- Closes the top of a long vacuum housing, and comes off whenever the gate inside is changed.
- The aluminium housing's top face is 1430 x 107, with a pocket of 1380 x 65 in the middle.
- A 4 mm rubber cord lies in the housing, in a groove 5 wide and 3.05 deep, on a line 1394 x 75 with R18 corners.
- M6 threads, 11 deep, from the middle of that face: 14 a side at pitch 100, y = ±46; two at each end, x = ±707.5, y = ±21.
- Load: 1 bar from outside over the seal line, 10.4 kN.
- Height available above the housing: 27 mm, screw heads included.
- Baked at 120 °C; 60 a year.

The groove is in the housing, so this part owes it one flat, smooth face. I mill the cover from 6061-T6 plate, which expands with an aluminium housing during the bake, and lap the underside.

Strength hardly matters. Across the 75 mm span, 1 bar gives 0.1 x 75² / 8 = 70 N mm per mm of length, or 1.5 MPa in a 17 mm plate. The thickness serves the screws: heads sunk 6.5 mm leave 10.5 mm under them, and an M6 x 20 then reaches 9.5 into the 11 mm thread. Nothing stands above the top.

The outline matches the housing at 1430 x 107. Outer edges, counterbores and the upper mouths of the jacking threads are broken 0.25 mm, because hands and wipes meet them at each gate change.

A plain cover would have nothing to break it loose with: it lies flush with the housing all round, baked rubber sticks, and a blade in the joint would scratch the sealing faces. So two M6 threads go right through, at x = ±707.5, y = 0. Two of the cover's own M6 x 20 screws, turned in there, press on the housing 5 mm outside the groove and jack the cover up 20 - 17 = 3 mm.

The model, in CadQuery:

```python
"""Cover."""

import cadquery as cq

SIDES = (-1, 1)
CLEARANCE = {3: 3.4, 4: 4.5, 5: 5.5, 6: 6.6, 8: 9, 10: 11}
CBORE_D = {6: 11, 10: 17.5}
CBORE_H = {6: 6.5, 10: 10.5}
EDGE = 0.25  # deburring chamfer on cut edges that a hand meets
BODY_L = 1430
BODY_W = 107
COVER_T = 17
BOLT_PITCH = 100
BOLT_COUNT = 14
BOLT_XS = [(i - (BOLT_COUNT - 1) / 2) * BOLT_PITCH for i in range(BOLT_COUNT)]
COVER_EDGE = 7.5
COVER_END_Y = 21
COVER_SCREWS = [(x, s * (BODY_W / 2 - COVER_EDGE)) for s in SIDES for x in BOLT_XS]
COVER_SCREWS += [(s * (BODY_L / 2 - COVER_EDGE), t * COVER_END_Y) for s in SIDES for t in SIDES]
JACK_THREADS = [(s * (BODY_L / 2 - COVER_EDGE), 0) for s in SIDES]  # two cover screws, turned in here, free the cover from its seal


result = (
    cq.Workplane("XY")
    .box(BODY_L, BODY_W, COVER_T, centered=(True, True, False))
    .edges()
    .chamfer(EDGE)
    .faces(">Z")
    .workplane(origin=(0, 0, COVER_T))
    .pushPoints(COVER_SCREWS)
    .cboreHole(CLEARANCE[6], CBORE_D[6], CBORE_H[6])
    .pushPoints(JACK_THREADS)
    .hole(6)  # M6 thread, drawn at its outer diameter
    .faces(">Z")
    .edges("%CIRCLE")
    .chamfer(EDGE)
)
```
